- Closes the underside of a handle's console and protects the display board in it.
- Datum: middle of the board's four screws, on the plane through the axes of the handle's two tubes; y away from the user, z up.
- Tubes: 16 mm in diameter, along y, at x = ±70.7 mm.
- Console plate: underside at z = 8, from y = -80 to 108 mm; its sides turn down outside the tubes, to z = -9.
- Board: 112 × 130 mm, centred. Four M3 standoffs at 100 × 118 mm end below it at z = -46.6.
- A USB type A socket faces the user at the board's edge, centred at x = 0, z = -33.5.
- The electronics give off about 4 W.
- Wiped with disinfectant, and knocked by hand with 50 N.
- 400 a year.

This is a tray folded from one piece of 1.5 mm 304, polished, because hands and cloths reach it all the time. Laser and brake need no special tool at this volume.

The floor rests on the four standoffs and is held there by M3 screws. It is 144 × 167 mm, so it covers the plate's underside to about 10 mm from each end. The front wall's inside is 2.5 mm from the board's edge, which brings the USB socket to its 16 × 9 mm window.

The side walls stop 0.4 mm under the tubes. The end walls rise between the tubes, with 0.5 mm on each side, and stop 0.5 mm below the plate, so nothing rattles or has to be forced.

Each side has two 52 × 3 mm slots for the heat. They sit just under the tubes. A drip would follow a round tube to its lowest line, right over the wall, but the plate's sides turn down outside the tubes to 1 mm below them, and shed it nearly 7 mm out from the slots. Corner reliefs let the sides fold first and the ends after. They leave eight free corners 4.5 mm above the underside: four on the end walls, and four on the sides, 0.3 mm behind them. Hands and cloths pass there, and square corners would scratch and snag, so all eight are rounded to 2 mm. The sides reach only 2.7 mm past their bends, which leaves little room for more. For the same reason all cut edges are broken by 0.3 mm. This is done on the flat blank, while a tool still reaches both faces everywhere, and isn't drawn.

The model, in CadQuery:

```python
"""Console box.

The origin is the middle of the floor's underside, at y = 14.5, z = -48.1 from the brief's datum; the axes point the same way.
SCREEN_Y, BOX_Y and BOX_SLOT_Y count from a line 116 mm beyond that datum, away from the user; BOX_SLOT_Z counts from the datum's plane.
All cut edges are broken by 0.3 mm on the flat blank; the breaks aren't drawn.
"""

import math
import cadquery as cq

CLEAR = {3: 3.4, 4: 4.5, 5: 5.5, 6: 6.6, 8: 9}  # clearance holes for metric screws
SHEET_T = 1.5  # thin stainless pieces; bent on a radius of one thickness
BOARD_T = 1.6
CONTROL_LIFT = 8
UPRIGHT_R = 100
UPRIGHT_D = 16
UPRIGHT_X = UPRIGHT_R * math.sqrt(0.5)
SCREEN_Y = -116
BEZEL_HOLES = (100, 118)
BOX_W, BOX_Y, BOX_SLOT, BOX_SLOT_Y, BOX_SLOT_Z = 144, (-185, -18), (52, 3), (-138, -68), -17
DISPLAY_DROP = 45
USB_WINDOW = (16, 9)
USB_RISE = 3.5
DISPLAY_Z = UPRIGHT_D / 2 - DISPLAY_DROP - BOARD_T
BOX_Z = DISPLAY_Z - CONTROL_LIFT - SHEET_T


def grid(a, b):
    return [(i * a / 2, j * b / 2) for i in (-1, 1) for j in (-1, 1)]


BOX_L = BOX_Y[1] - BOX_Y[0]
BOX_SIDE_H, BOX_END_H = -UPRIGHT_D / 2 - 0.4 - BOX_Z, UPRIGHT_D / 2 - 0.5 - BOX_Z
BOX_RELIEF, BOX_GAP, BOX_ROUND = 3 * SHEET_T, 0.3, 2
BOX_HOLES = [(x, y + SCREEN_Y - sum(BOX_Y) / 2) for x, y in grid(*BEZEL_HOLES)]
USB_Z = DISPLAY_Z + BOARD_T + USB_RISE

t = SHEET_T


def strip(plane, across, along):
    """A bent strip: the floor with a bend at either side, up to the height of the reliefs."""
    return (
        cq.Workplane(plane)
        .moveTo(-across / 2, BOX_RELIEF)
        .lineTo(-across / 2, 2 * t)
        .tangentArcPoint((2 * t, -2 * t))
        .lineTo(across / 2 - 2 * t, 0)
        .tangentArcPoint((2 * t, 2 * t))
        .lineTo(across / 2, BOX_RELIEF)
        .lineTo(across / 2 - t, BOX_RELIEF)
        .lineTo(across / 2 - t, 2 * t)
        .tangentArcPoint((-t, -t))
        .lineTo(-across / 2 + 2 * t, t)
        .tangentArcPoint((-t, t))
        .lineTo(-across / 2 + t, BOX_RELIEF)
        .close()
        .extrude(along / 2 - BOX_RELIEF, both=True)
    )


def box_side(at):
    """A side wall above its bend, with its two vents."""
    vents = (
        cq.Workplane("YZ", origin=(at, 0, 0))
        .pushPoints([(y - sum(BOX_Y) / 2, BOX_SLOT_Z - BOX_Z) for y in BOX_SLOT_Y])
        .slot2D(*BOX_SLOT)
        .extrude(t)
    )
    return (
        cq.Workplane("YZ", origin=(at, 0, BOX_RELIEF))
        .rect(BOX_L - 2 * (SHEET_T + BOX_GAP), BOX_SIDE_H - BOX_RELIEF, centered=(True, False))
        .extrude(t)
        .edges("|X and <Z")
        .fillet(BOX_ROUND)
        .cut(vents)
    )


def box_end(at, port):
    """An end wall above its bend, which rises between the uprights; the front one has the USB window."""
    middle = (
        cq.Workplane("XZ", origin=(0, at, BOX_RELIEF))
        .rect(2 * UPRIGHT_X - UPRIGHT_D - 1, BOX_END_H - BOX_RELIEF, centered=(True, False))
        .extrude(t)
    )
    wall = (
        cq.Workplane("XZ", origin=(0, at, BOX_RELIEF))
        .rect(BOX_W, BOX_SIDE_H - BOX_RELIEF, centered=(True, False))
        .extrude(t)
        .edges("|Y and <Z")
        .fillet(BOX_ROUND)
        .union(middle)
    )
    if port:
        window = (
            cq.Workplane("XZ", origin=(0, at, USB_Z - BOX_Z))
            .rect(*USB_WINDOW)
            .extrude(t)
            .edges("|Y")
            .fillet(2)
        )
        wall = wall.cut(window)
    return wall


box = strip("XZ", BOX_W, BOX_L).union(strip("YZ", BOX_L, BOX_W))
for at in (-BOX_W / 2, BOX_W / 2 - t):
    box = box.union(box_side(at))
for at, port in ((t - BOX_L / 2, True), (BOX_L / 2, False)):
    box = box.union(box_end(at, port))

holes = cq.Workplane("XY").pushPoints(BOX_HOLES).circle(CLEAR[3] / 2).extrude(t)
result = box.cut(holes)
```
